A 400 A fuse and its outgoing cable lug meet on one terminal, which lies flat on an insulating base. It must also refuse fuses of the wrong class.

Zero is midway between the fuse clamp's bolts; x is along the fuse, toward it.

- Fuse blade: 41.3 × 6.35 mm, its end at x = −17. A clamp bar, 32 mm along x and 80 mm across, presses it down between bolts at ±25.5.
- Lug: 44 mm wide, from x = −34 to −94, with bolts at x = −48, ±11.5 across.
- All four are M8 bolts, put in from behind through the base. Their nuts are tightened from the front to 10 N m, when the heads can no longer be reached.
- A class R blade has a 7.1 mm notch that ends round a point at x = 20, 14 mm off centre. A 6 mm pin must stand there, to block class H blades, which have no notch.
- Indoor air; 4,500 a year.

Fuse and lug lie in one plane, so a flat plate joins them without a bend. It is copper ETP, 6.35 mm thick, laser cut, with its holes drilled and tapped, then tin plated to keep the bolted joints from tarnishing.

- **Fuse pad:** 57 × 80 mm, the width of the clamp bar.
- **Tail:** 48 mm wide, carrying the lug over its whole length. Between the two lug bolts and the edges, (48 − 16) × 6.35 = 203 mm² remain, or 2.0 A/mm² at 400 A.
- **Tapped M8 holes:** the bolts screw into the copper from behind and stay put while the nuts are tightened from the front.
- **Blade fit:** the fuse bolts leave 51 − 8 = 43 mm between them, 0.8 mm more than the blade on each side.
- **Pin hole:** 6 mm, for a pressed-in pin. At x = 20 the pin stands 1 mm clear of the clamp bar. It enters the notch of a class R blade and stops a plain one.

The part in CadQuery (millimetres):

```python
"""Load terminal."""

import cadquery as cq

BAR = 6.35
PAD_L = 57
PAD_W = 80
PAD_STUD = 25.5
REJECTOR = (20, 14)
REJECTOR_D = 6
LUG_X = -48
LUG_W = 44
LUG_TANG = 28
LUG_BARREL = 32
LUG_STUD = 11.5
PAD_STUDS = [(0, z) for z in (-PAD_STUD, PAD_STUD)]
LUG_STUDS = [(LUG_X, z) for z in (-LUG_STUD, LUG_STUD)]

lug_l = LUG_TANG / 2 + LUG_BARREL - LUG_X

lug = cq.Workplane("XZ").center(-lug_l / 2, 0).rect(lug_l, LUG_W + 4).extrude(-BAR)

terminal = (
    cq.Workplane("XZ")
    .rect(PAD_L, PAD_W)
    .extrude(-BAR)
    .union(lug)
    .edges("|Y")
    .fillet(4)
)

holes = (
    cq.Workplane("XZ")
    .pushPoints(PAD_STUDS + LUG_STUDS)
    .circle(8 / 2)
    .extrude(-BAR)
)
rejector = cq.Workplane("XZ").center(*REJECTOR).circle(REJECTOR_D / 2).extrude(-BAR)

result = terminal.cut(holes).cut(rejector)
```
